The lead of a toy car's servo is a flat ribbon of five bonded 0.8 mm cores, 4.0 × 0.8 mm, PVC-covered. Where it leaves the housing it will be tugged and bent. This part must pass a pull to the housing wall, keep the ribbon from kinking at the edge and close the hole against dust.

Use the housing's end face as x = 0, outward positive, and the ribbon's middle as the centre. The end wall's inner face lies at x = -1.37. The wall has a notch 5.5 mm wide and 2.8 mm high, centred on the ribbon, open at the bottom until a flat cover closes it. Inside the wall, 7.4 mm of width and 2.4 mm of depth are free over the same height. Outside, stay within 6 mm of the wall and 2.8 mm below the centre. One per servo, 300,000 a year.

It has to bend with the ribbon and hold on to it, so I mould it in TPU directly onto the lead, with the ribbon lying in the parting face of the mould.

Three sections do three jobs. Inside the wall, a collar 7.2 mm wide and 0.9 thick is too wide for the notch, so a pull on the lead ends at the wall. The neck in the notch is 3.4 mm high in a 2.8 mm opening; closing the cover squeezes it by 0.6 mm, which fills the hole and stops rattle. Outside, a flange of 6.5 × 4.8 mm, 1.2 thick, covers the notch's edges.

From the flange a nose tapers from 5.6 × 2.6 to 4.8 × 1.9 mm and ends 4.7 mm from the wall. It grows more flexible toward its tip, so the ribbon bends gradually. At the tip 0.55 mm of TPU still covers the ribbon above and below. The gate is on the hidden collar.

CAD program (FreeCAD, mm):

```python
"""Strain relief. Along x from the case's end face, about the middle of the ribbon."""

import math
import FreeCAD as App
import Part
from FreeCAD import Vector

CASE_L = 36
EDGE_R = 0.3
LOWER_SEAM, UPPER_SEAM = 1.4, 15.7
COVER_WALL = 1.5
CASE_WALL = 1.5
PLAY = 0.05
LEAST_DRAFT = 0.6
LEAD_Z = 2.8
CORE_D = 0.8
RELIEF_FLANGE, RELIEF_TIP_X, RELIEF_ROOT, RELIEF_TIP = (1.2, 6.5, 4.8), 22.7, (5.6, 2.6), (4.8, 1.9)
NOTCH, RELIEF_COLLAR, PINCH = (5.4, 2 * (LEAD_Z - LOWER_SEAM)), (0.9, 7.2), 0.6
COLOURS = ["#161414", "#b3202c", "#d8cdd2", "#cf9a22", "#dd7c28"]  # black, red, white, yellow, orange


def lean(height, angle=LEAST_DRAFT):
    return height * math.tan(math.radians(angle))


CHAMBER_TOP = UPPER_SEAM - COVER_WALL
END_WALL_X = CASE_L / 2 - CASE_WALL + lean(CHAMBER_TOP - LOWER_SEAM)  # inner face of the end wall, at the rim
RELIEF_NECK_X = END_WALL_X - CASE_L / 2 - PLAY


def rounded_rectangle(x, width, height, radius):
    """Wire across x, width along y and height along z."""
    y, z = width / 2 - radius, height / 2 - radius
    arcs = []
    for cy, cz, start in ((y, z, 0), (-y, z, 90), (-y, -z, 180), (y, -z, 270)):
        angles = [math.radians(start + turn) for turn in (0, 45, 90)]
        arcs.append([Vector(x, cy + radius * math.cos(a), cz + radius * math.sin(a)) for a in angles])
    edges = []
    for arc, following in zip(arcs, arcs[1:] + arcs[:1]):
        edges.append(Part.Arc(*arc).toShape())
        edges.append(Part.LineSegment(arc[2], following[0]).toShape())
    return Part.Wire(edges)


def ribbon_section(thickness=CORE_D):
    y, r = (len(COLOURS) - 1) * CORE_D / 2, thickness / 2
    return Part.Face(Part.Wire([
        Part.LineSegment(Vector(0, -y, -r), Vector(0, y, -r)).toShape(),
        Part.Arc(Vector(0, y, -r), Vector(0, y + r, 0), Vector(0, y, r)).toShape(),
        Part.LineSegment(Vector(0, y, r), Vector(0, -y, r)).toShape(),
        Part.Arc(Vector(0, -y, r), Vector(0, -y - r, 0), Vector(0, -y, -r)).toShape(),
    ]))


flange = Part.Face(rounded_rectangle(0, *RELIEF_FLANGE[1:], EDGE_R)).extrude(Vector(RELIEF_FLANGE[0], 0, 0))
sleeve = Part.makeLoft([
    rounded_rectangle(x, *size, 2 * EDGE_R)
    for x, size in ((RELIEF_FLANGE[0], RELIEF_ROOT), (RELIEF_TIP_X - CASE_L / 2, RELIEF_TIP))
], True)

# Neck, which the bottom cover pinches, and collar, which takes a pull on the lead to the wall
neck_h = NOTCH[1] + PINCH
neck = Part.makeBox(-RELIEF_NECK_X, NOTCH[0], neck_h, Vector(RELIEF_NECK_X, -NOTCH[0] / 2, -neck_h / 2))
collar = Part.makeBox(
    *RELIEF_COLLAR, NOTCH[1],
    Vector(RELIEF_NECK_X - RELIEF_COLLAR[0], -RELIEF_COLLAR[1] / 2, -NOTCH[1] / 2),
)

ribbon = ribbon_section().translated(Vector(-RELIEF_TIP_X, 0, 0)).extrude(Vector(2 * RELIEF_TIP_X, 0, 0))
relief = flange.multiFuse([sleeve, neck, collar]).removeSplitter().cut(ribbon).removeSplitter()

result = relief
Part.show(result)
```
